A whole-house voltage stabiliser has two coils on a laminated core. Each is wound on a former made of two like halves, which meet at the coil's middle. Design that half.
- The core limb, 50 x 56 mm, is slid in after winding. The yokes stand 130 apart.
- The next limb's axis lies 90 away, across the 50 side. In front, 53 from the limb's axis, stands a terminal board.
- A layer takes up to 26 turns of 4 mm strip, so 27 x 4 = 108 mm of length at least. Paper and windings build up 15 on the former.
- Up to five sleeved tails, the widest a 4 x 1.25 strip, leave through one end in front, at 0, 10 and 20 to both sides of the axis, from any layer.
- A coil's copper weighs about 2.4 kg. A hard set-down triples that: 71 N.
- The winding carries up to 284 V and is cut off at 120 °C. The former must not feed a fire.
- 12,000 a year, four in each unit.

The former has to insulate a hot coil, keep its layers between two ends and let tails out, within 45 mm of the limb's axis toward the next coil. At 12,000 a year I mould it in PBT-GF30 V0, which is flame-retardant and stiff when warm.

One half is a cheek with half of the tube, so the mould opens straight, without slides. Tube and bore taper alike by half a degree, which keeps the wall at 1.86 mm. The bore is 50.4 x 56.4 at the joint, 0.2 a side over the limb, and wider at the cheek. The limb backs the tube and takes the 71 N.

Cheeks 2.5 thick leave 124.6 for the winding. They reach 2 beyond the 15 of build and measure 89.2 across, so neighbouring coils clear each other by 0.8.

Five open slots, 6 wide, run down to 0.8 above the tube, so a tail can leave from any layer. They lie symmetrically, so the same half fits both ends.

CAD program (build123d, mm):

```python
"""Bobbin half. A cheek, slotted in front for the tails, with half of the tube. Origin: the cheek's inner face."""

from itertools import accumulate
from math import radians, tan
from build123d import *

DRAFT = 1
ROOT_R = 0.8
LIMB = 50
STACK = 56
WINDOW_L = 130
BOBBIN_L, CHEEK_T, CHEEK_RIM, BOBBIN_PLAY, FORMER, FORMER_R = WINDOW_L - 0.4, 2.5, 2, 0.2, 2.6, 2.5
BOBBIN_BORE_R = 1.2
COIL_L = BOBBIN_L - 2 * CHEEK_T
LEAD_SLOTS, LEAD_SLOT_W, LEAD_SLOT_PITCH = 5, 6, 10
PAPER, COMMON_BUILD, SERIES_BUILD = 0.5, 5.5, 8
OVER_LINER, OVER_COMMON, OVER_BARRIER, OVER_SERIES, OVER_WRAP = accumulate((PAPER, COMMON_BUILD, PAPER, SERIES_BUILD, PAPER))
CUT = Mode.SUBTRACT


def round_limb(build):
    """The outline of a coil that has this build on its bobbin."""
    with BuildSketch() as outline:
        RectangleRounded(LIMB + 2 * (FORMER + build), STACK + 2 * (FORMER + build), FORMER_R + build)
    return outline.sketch


with BuildPart() as half:
    extrude(round_limb(OVER_WRAP + CHEEK_RIM), amount=-CHEEK_T, taper=DRAFT)
    extrude(round_limb(0), amount=COIL_L / 2, taper=DRAFT / 2)
    fillet(half.faces().filter_by(Plane.XY).sort_by(Axis.Z)[1].inner_wires().edges(), ROOT_R)
    with BuildSketch(Plane.XY.offset(-CHEEK_T)):
        mouth = 2 * BOBBIN_PLAY + BOBBIN_L * tan(radians(DRAFT / 2))
        RectangleRounded(LIMB + mouth, STACK + mouth, BOBBIN_BORE_R)
    extrude(amount=BOBBIN_L / 2, taper=DRAFT / 2, mode=CUT)
    with BuildSketch():
        with Locations((0, -STACK / 2 - FORMER - ROOT_R)), GridLocations(LEAD_SLOT_PITCH, 0, LEAD_SLOTS, 1):
            RectangleRounded(LEAD_SLOT_W, 2 * OVER_WRAP, BOBBIN_BORE_R, align=(Align.CENTER, Align.MAX))
    extrude(amount=-CHEEK_T, mode=CUT)

result = half.part
```
